- An aluminium arc slides on rollers in a groove along each side. This part lines the groove's outer flank.
- Angles are from the level line through the arc's centre.
- Rollers: steel, 47 mm across and 24 mm wide with 1 mm bevels, on studs centred on a radius of 1,183.6 mm. Those that press outward are set 0.37 mm further out by eccentrics, and must find a surface at 1,207.5 mm.
- They touch it anywhere from -12.5° to 74.5°.
- Room: the arc ends at -14°, and a stop begins at 76.4°. Across the flank, 30 mm are free.
- Worst load: the 240 kg arc lies on its side, its centre 1.04 m inward of the rollers. The two grooves are 184 mm apart, and two rollers press outward in each: 6.7 kN a roller.
- Yearly need: 300.

With 6.7 kN on a 22 mm line of contact, the pressure is about 680 MPa. Soft aluminium would be rolled out, so the flank needs hard steel, thin enough to follow the curve. Hardened spring strip comes in that form.

The strip is 22 x 3 mm. The roller is 24 mm wide, but its bevels leave 22 mm that bear, so a wider strip would carry nothing more. It is rolled to a mean radius of 1,209 mm, which puts its inner face at 1,207.5 mm. Rolled beforehand, it lies in the groove without pulling at its bond; forced in straight, it would hold about 260 MPa of bending.

It runs from -13.6° to 76.36°, about 1,900 mm in one length, so no roller crosses a joint. It has no holes: it is glued, and the load presses it against its seat.

The part in build123d (millimetres):

```python
"""Arc outer track."""

import math
from collections import namedtuple
from build123d import *

RACK_PITCH, RACK_T = 5, 4.5  # flexible steel rack CP5, drawn up to its pitch line
Roller = namedtuple("Roller", "d ring shoulder collar tip offset")  # tip: the side roller stands so far out of the face; offset: the ring is set so far off its stud
ROLLERS = {"Rail roller": Roller(62, 30, 26, 54, 2, 0), "Floating roller": Roller(62, 30, 23, 54, 5, 0), "Arc roller": Roller(47, 24, 4, 42, 2, 0.37)}
ROLLERS["Screen roller"] = ROLLERS["Floating roller"]  # with light springs, for what is pushed by hand along bare aluminium
BUFFERS = {"Large buffer": (30, 30, 8, 12), "Small buffer": (20, 15, 6, 10), "Swivel buffer": (40, 40, 8, 12), "Friction pad": (30, 58.5, 8, 12)}  # across, high, stud, its length
WHEEL_TEETH = 36
WHEEL_R = WHEEL_TEETH * RACK_PITCH / math.tau
SLEEVE_ROLLERS = (11, 14.5, 47.5, 51)
ARC_OUT = 1225
ARC_ENDS = (-14, 79)
ARC_ROLLER_R = 1183.6
ROLL_TRACK_W, ROLL_TRACK_T, ROLL_GROOVE, GROOVE_STOCK = 22, 3, 53.8, 2  # each roller is set against one flank, its neighbour against the other
ARC_SEAT = ARC_OUT - GROOVE_STOCK
IDLER_R = ARC_SEAT + RACK_T + WHEEL_R
SADDLE_IN = IDLER_R + WHEEL_R + RACK_T
ROLL, SLEEVE_SHARE = 45, ARC_SEAT / (ARC_SEAT + SADDLE_IN)  # of the arc's angle, by the idlers between the two racks
ROLL_OVERRUN = 0.4
ROLL_STOP_REACH = ROLLERS["Arc roller"].d / 2 + BUFFERS["Small buffer"][1]  # from the middle of a roller to a stop's face
ARC_TRACK = (ARC_ENDS[0] + 0.4, SLEEVE_ROLLERS[-1] + ROLL * (1 - SLEEVE_SHARE) + ROLL_OVERRUN + math.degrees(ROLL_STOP_REACH / ARC_ROLLER_R))


def polar(r, degrees):
    return r * math.cos(math.radians(degrees)), r * math.sin(math.radians(degrees))


def oblong(u0, u1, v0, v1, r=0):
    return [(u0, v0, r), (u1, v0, r), (u1, v1, r), (u0, v1, r)]


def path(points, closed=False):
    """Lines through (u, v) or (u, v, radius); corners with a radius are rounded."""
    at, runs = [Vector(p[0], p[1]) for p in points], []
    for k, p in enumerate(points):
        if len(p) < 3 or p[2] <= 0 or not closed and k in (0, len(points) - 1):
            runs.append([at[k]])
            continue
        a, b = (at[k - 1] - at[k]).normalized(), (at[(k + 1) % len(at)] - at[k]).normalized()
        half = math.radians(a.get_angle(b)) / 2
        leg, rise = p[2] / math.tan(half), p[2] / math.sin(half) - p[2]
        runs.append([at[k] + a * leg, at[k] + (a + b).normalized() * rise, at[k] + b * leg])
    edges = []
    for k, run in enumerate(runs):
        if len(run) == 3:
            edges.append(Edge.make_three_point_arc(*run))
        after = runs[(k + 1) % len(runs)][0]
        if (closed or k + 1 < len(runs)) and (after - run[-1]).length > 1e-5:
            edges.append(Edge.make_line(run[-1], after))
    return Wire(edges)


def area(points):
    return sum(a[0] * b[1] - b[0] * a[1] for a, b in zip(points, points[1:] + points[:1])) / 2


def outline(points, *holes):
    """A face in XY that looks up."""
    return Face(path(points if area(points) > 0 else points[::-1], True), [path(h, True) for h in holes])


FEATURES = []


def noted(kind, **sizes):
    FEATURES.append((kind, sizes))


def rolled(section, r, a0, a1, x=0):
    """A section (w inward, h along x) rolled to the radius r about the x axis."""
    w, h = section.get("w", 0) / 2, section.get("h", 0) / 2
    face = outline(section["outline"], *section["holes"]) if section["type"] == "polygon" else outline(oblong(-w, w, -h, h))
    start, inward = Vector(x, *polar(r, a0)), Vector(0, *polar(-1, a0))
    heading = Vector(0, *polar(1, a0 + 90))
    noted("rolled", section=section, r=r, angle=a1 - a0, start=start, heading=heading, toward=inward, stock=revolve(Plane(start, inward, heading) * face, Axis.X, a1 - a0))


def flat_bar(w, h):
    return {"type": "rect", "w": w, "h": h}


roller_r = ARC_ROLLER_R
side = 1
ends = ARC_TRACK

with BuildPart() as p:
    rolled(flat_bar(ROLL_TRACK_T, ROLL_TRACK_W), roller_r + side * (ROLL_GROOVE - ROLL_TRACK_T) / 2, *ends)

result = p.part
```
